This cover closes the underside of a small camera drone and carries its video board. Coordinates: x to the nose, y left, z up from the feet.

It meets the body's floor at z 24.5, from x −20 to 58.5 and within y ±17. The floor has pilot holes for 1.7 mm screws at (2, ±11) and (37.5, ±11). Behind x −6.5 the battery keel, 31 mm wide, hangs down to z 18.

The camera, 16.2 mm wide, turns on 4 mm trunnions on the line x 52.5, z 24.5, which reach out to y ±11.5; your part forms the lower half of their seats. Rubber rings of 1 mm cord lie beside the camera and need light side pressure. Pointing straight down, the camera's two lugs, 3.3 to 5.2 mm ahead of the axis and out to y ±8.75, must land on something at z 24.5.

The video board, 25 × 24 mm, gives off 1 W. It lies with its underside at z 16.5, centred at x 19, with holes at (9, 9.5) and (29, −9.5).

Stay above z 9. We need 100,000 a year.

The camera needs open space to swing, so the front splits into two cheeks with 17.8 mm between them. At the rim that leaves 0.8 mm beside the camera for each 1 mm ring, and the squeeze gives the friction. Half-round seats in the rim hold the trunnions, and two ribs flush with the rim catch the lugs.

I choose moulded ABS with a 1 mm wall. Everything faces up or down, so the mould opens straight.

The underside steps down to z 10.6, which leaves depth for screw bosses under the board, and rises towards the camera. Four deep wells bring the screw heads to 1.2 mm below the rim; short screws then do, and the heads are hidden.

Two bosses carry the board by its own holes. Five slots, 18 × 1.4 mm, lie under it to let its heat out. The rear wall is cut away round the keel.

CAD program (FreeCAD, mm):

```python
"""Belly cover."""

import math
import FreeCAD as App
import Part
from FreeCAD import Vector

WALL = 1.2
DRAFT = 1.0
SMALL_PILOT = 1.1
SHELL_CLEAR = 1.9
BOSS_R = 1.7
FLOOR_Z, KEEL_Z = 24.5, 18
CHIN_X, CHIN_Y, CHEEK_Y = 45, 16.8, 8.9
CHIN = [(CHIN_X, CHEEK_Y, 0.4), (58.5, CHEEK_Y, 1.6), (58.5, 12.4, 1.6), (54.5, CHIN_Y, 2)]
BELLY_REAR_X, BELLY_Y, BELLY_WALL = -20, 17, 1.0
BELLY_LINE = [(-22, 15), (-17, 15), (-14, 12.6), (6, 12.6), (10, 11.3), (20, 11.3), (23, 10.6), (42, 10.6), (47.5, 18), (60, 19)]  # x, z of its underside
BELLY_DRAFT = 1.5
BELLY_SCREWS = [(2, 11), (2, -11), (37.5, 11), (37.5, -11)]
BELLY_VENTS, BELLY_VENT_PITCH, BELLY_VENT = 5, 3, (18, 1.4)
VIDEO_BOARD_X = 19
VIDEO_BOARD_Z = 16.5
VIDEO_SCREWS = [(VIDEO_BOARD_X - 10, 9.5), (VIDEO_BOARD_X + 10, -9.5)]
PACK_X = (-59.5, -8)
PACK_Y = 14
BAY_Y = PACK_Y + 0.1
BAY_END_X = PACK_X[1] + 0.05
CAMERA_AT = (52.5, 0, FLOOR_Z)
CAMERA_W = 16.2
TRUNNION_D = 4
TRUNNION_Y = 11.5
TILT_LUG = (3.3, 5.2)


def slope(angle):
    return math.tan(math.radians(angle))


def both_sides(half):
    """A whole outline from its left half."""
    return [*half, *[(x, -y, r) for x, y, r in reversed(half) if y]]


def oblong(x0, x1, half, radius=0.0, y=0.0):
    return [(x1, y - half, radius), (x1, y + half, radius), (x0, y + half, radius), (x0, y - half, radius)]


def outline(corners, z, inset=0.0):
    """The wire round anticlockwise corners at height z, moved inward by inset."""
    points, bends = [Vector(x, y, z) for x, y, _ in corners], []
    for k, (point, (_, _, radius)) in enumerate(zip(points, corners)):
        come = (point - points[k - 1]).normalize()
        go = (points[(k + 1) % len(points)] - point).normalize()
        turn = math.atan2(come.cross(go).z, come.dot(go))
        inward, hand = Vector(0, 0, 1).cross(come + go), math.copysign(1, turn)
        point = point + inward * (inset / (1 + come.dot(go)))
        radius = radius and max(radius - hand * inset, 0.25)
        reach = radius * math.tan(abs(turn) / 2)
        inward.normalize()
        middle = point + inward * (hand * radius * (1 / math.cos(turn / 2) - 1))
        bends.append((point - come * reach, middle, point + go * reach, radius))
    edges = []
    for (start, middle, end, radius), following in zip(bends, bends[1:] + bends[:1]):
        if radius:
            edges.append(Part.Arc(start, middle, end).toShape())
        edges.append(Part.LineSegment(end, following[0]).toShape())
    return Part.Wire(edges)


def drafted(corners, base, tip, inset=0.0, draft=DRAFT):
    """A prism that has the outline's size at height base and narrows towards tip."""
    return Part.makeLoft([outline(corners, base, inset), outline(corners, tip, inset + abs(tip - base) * slope(draft))], True, True)


def post(at, base, tip, radius, draft=0.6):
    """A round boss, or the pin that cores a hole: radius at its tip, wider at its base."""
    height = abs(tip - base)
    start, direction = Vector(*at, base), Vector(0, 0, tip - base)
    if not draft:
        return Part.makeCylinder(radius, height, start, direction)
    return Part.makeCone(radius + height * slope(draft), radius, height, start, direction)


def across(points, half):
    """A side profile (x, z), run across from -half to half."""
    profile = Part.makePolygon([Vector(x, -half, z) for x, z in [*points, points[0]]])
    return Part.Face(profile).extrude(Vector(0, 2 * half, 0))


def under(line, half=90, depth=-30):
    """All that lies below a side line."""
    return across([*line, (line[-1][0], depth), (line[0][0], depth)], half)


def inside_line(line, wall):
    """A side line, moved up square to itself by wall."""
    normals = [Vector(z0 - z1, x1 - x0, 0).normalize() for (x0, z0), (x1, z1) in zip(line, line[1:])]
    shifts = [(a + b) * (wall / (1 + a.dot(b))) for a, b in zip(normals[:1] + normals, normals + normals[-1:])]
    return [(x + shift.x, z + shift.y) for (x, z), shift in zip(line, shifts)]


def trunnion_seat(half=TRUNNION_Y + 0.5):
    x, _, z = CAMERA_AT
    return Part.makeCylinder(TRUNNION_D / 2 + 0.1, 2 * half, Vector(x, -half, z), Vector(0, 1, 0))


def tilt_stops(x0, x1, base, tip):
    """Ribs on the inner faces of the cheeks, which the camera's lugs meet."""
    y = CAMERA_W / 2 + 0.75
    return [drafted(oblong(CAMERA_AT[0] + x0, CAMERA_AT[0] + x1, 0.65, y=side * y), base, tip, draft=0.6) for side in (1, -1)]


def belly(wall=0.0):
    """The belly cover's outer body; with wall, the room inside it."""
    corners = both_sides([*CHIN[:3], (CHIN[3][0], BELLY_Y, 2), (BELLY_REAR_X, BELLY_Y, 2)])
    body = drafted(corners, FLOOR_Z + wall, 8, wall - wall * slope(BELLY_DRAFT), BELLY_DRAFT)
    return body.cut(under(inside_line(BELLY_LINE, wall)))


def keel_way():
    return drafted(oblong(-60, BAY_END_X + WALL + 0.4, BAY_Y + WALL + 0.35), FLOOR_Z + 2, KEEL_Z - 0.2)


def belly_well(at):
    return post(at, 9, FLOOR_Z - WALL, 1.8)


def vent(x, y, z, height):
    """A slot along x, centred on x, y."""
    length, width = BELLY_VENT
    r = width / 2
    x0, x1 = x - length / 2 + r, x + length / 2 - r
    profile = Part.Wire([
        Part.LineSegment(Vector(x0, y - r, z), Vector(x1, y - r, z)).toShape(),
        Part.Arc(Vector(x1, y - r, z), Vector(x1 + r, y, z), Vector(x1, y + r, z)).toShape(),
        Part.LineSegment(Vector(x1, y + r, z), Vector(x0, y + r, z)).toShape(),
        Part.Arc(Vector(x0, y + r, z), Vector(x0 - r, y, z), Vector(x0, y - r, z)).toShape(),
    ])
    return Part.Face(profile).extrude(Vector(0, 0, height))


def make_belly_cover():
    cover = belly().cut(belly(BELLY_WALL))
    cover = cover.cut(keel_way()).cut(trunnion_seat())
    boss_room = belly(BELLY_WALL / 2)
    for at in BELLY_SCREWS:
        cover = cover.fuse(post(at, 9, FLOOR_Z, 2.8).common(boss_room))
        cover = cover.cut(belly_well(at)).cut(post(at, 9, FLOOR_Z, SHELL_CLEAR / 2, 0))
    cover = cover.fuse(tilt_stops(TILT_LUG[0], TILT_LUG[0] + 1.5, FLOOR_Z, FLOOR_Z - 2.5))
    for at in VIDEO_SCREWS:
        cover = cover.fuse(post(at, 9, VIDEO_BOARD_Z, BOSS_R).common(boss_room))
        cover = cover.cut(post(at, VIDEO_BOARD_Z, VIDEO_BOARD_Z - 3.8, SMALL_PILOT / 2, 0))
    for k in range(BELLY_VENTS):
        y = (k - (BELLY_VENTS - 1) / 2) * BELLY_VENT_PITCH
        cover = cover.cut(vent(VIDEO_BOARD_X + 1, y, 10, 3))
    return cover.removeSplitter()


result = make_belly_cover()
Part.show(result)
```
